- Streamlined cap over the propeller hub of an electric aircraft; spins at 8,000 rpm.
- Datum: the seat on the backplate's 52 mm rim. A 49.34 mm spigot stands 2.5 mm above it.
- Inside stand the propeller's hub, 24 mm across, up to 18.5 mm; an M8 lock nut, 13 mm across flats, up to 29.3 mm; and the shaft's end at 33 mm, with an M3 thread 8 mm deep.
- Two opposite blades leave the hub 10.5 mm above the seat. Their roots fit within 16 × 14 mm.
- It comes off whenever the propeller is changed.
- Sun, dust and insects; 150 needed each year.

Balance comes first at this speed, so I turn the cap from 6061-T6 bar, outside and inside. The base bore is 49.4 mm and finds the backplate's spigot with 0.06 mm of play.

The outside is an arc from 52 mm at the seat to a 6.4 mm tip at 57.5 mm. The inside follows it with 1 to 2 mm of wall and ends at 46 mm, well above nut and shaft. The nose stays solid for 11.5 mm and carries the screw.

One M3 × 30 screw through a 3.4 mm hole on the axis reaches 5.5 mm into the shaft. It pulls the cap onto the rim, and being central it doesn't disturb the balance.

Two slots, 20 mm wide and 20 mm high, open at the base, so the cap slips over the blades. Their 6.35 mm corners suit a half-inch cutter.

The part in OpenSCAD (millimetres):

```openscad
// Spinner.

$fn = 96;

M3_CLEAR = 3.4;
SPINNER = [[26, 0], [19.8, 29], [3.2, 57.5]];  // radius and height of its ogive
SPINNER_ROOM = [[24.7, 3], [18.4, 29], [9, 46]];
SPINNER_SLOT = [20, 20, 6.35];

// centre of the circle through three points
function centre(a, b, c) =
    let (d = 2 * (a.x * (b.y - c.y) + b.x * (c.y - a.y) + c.x * (a.y - b.y)))
    [a * a * (b.y - c.y) + b * b * (c.y - a.y) + c * c * (a.y - b.y),
     a * a * (c.x - b.x) + b * b * (a.x - c.x) + c * c * (b.x - a.x)] / d;

// points of the arc from a through b to c, bulging towards +x
function arc(a, b, c, steps = 48) =
    let (
        m = centre(a, b, c),
        r = norm(a - m),
        from = atan2(a.y - m.y, a.x - m.x),
        to = atan2(c.y - m.y, c.x - m.x)
    )
    [for (i = [0:steps])
        let (t = from + (to - from) * i / steps)
        m + r * [cos(t), sin(t)]];

module shell() {
    rotate_extrude()
        polygon(concat(
            arc(SPINNER[0], SPINNER[1], SPINNER[2]),
            [[M3_CLEAR / 2, SPINNER[2][1]], [M3_CLEAR / 2, SPINNER_ROOM[2][1]]],
            arc(SPINNER_ROOM[2], SPINNER_ROOM[1], SPINNER_ROOM[0]),
            [[SPINNER_ROOM[0][0], 0]]
        ));
}

module slot() {
    rotate([90, 0, 90])
        linear_extrude(2 * (SPINNER[0][0] + 1), center = true)
            offset(r = SPINNER_SLOT[2])
                square([SPINNER_SLOT[0] - 2 * SPINNER_SLOT[2],
                        2 * SPINNER_SLOT[1] - 2 * SPINNER_SLOT[2]], center = true);
}

difference() {
    shell();
    slot();  // for the blades
}
```
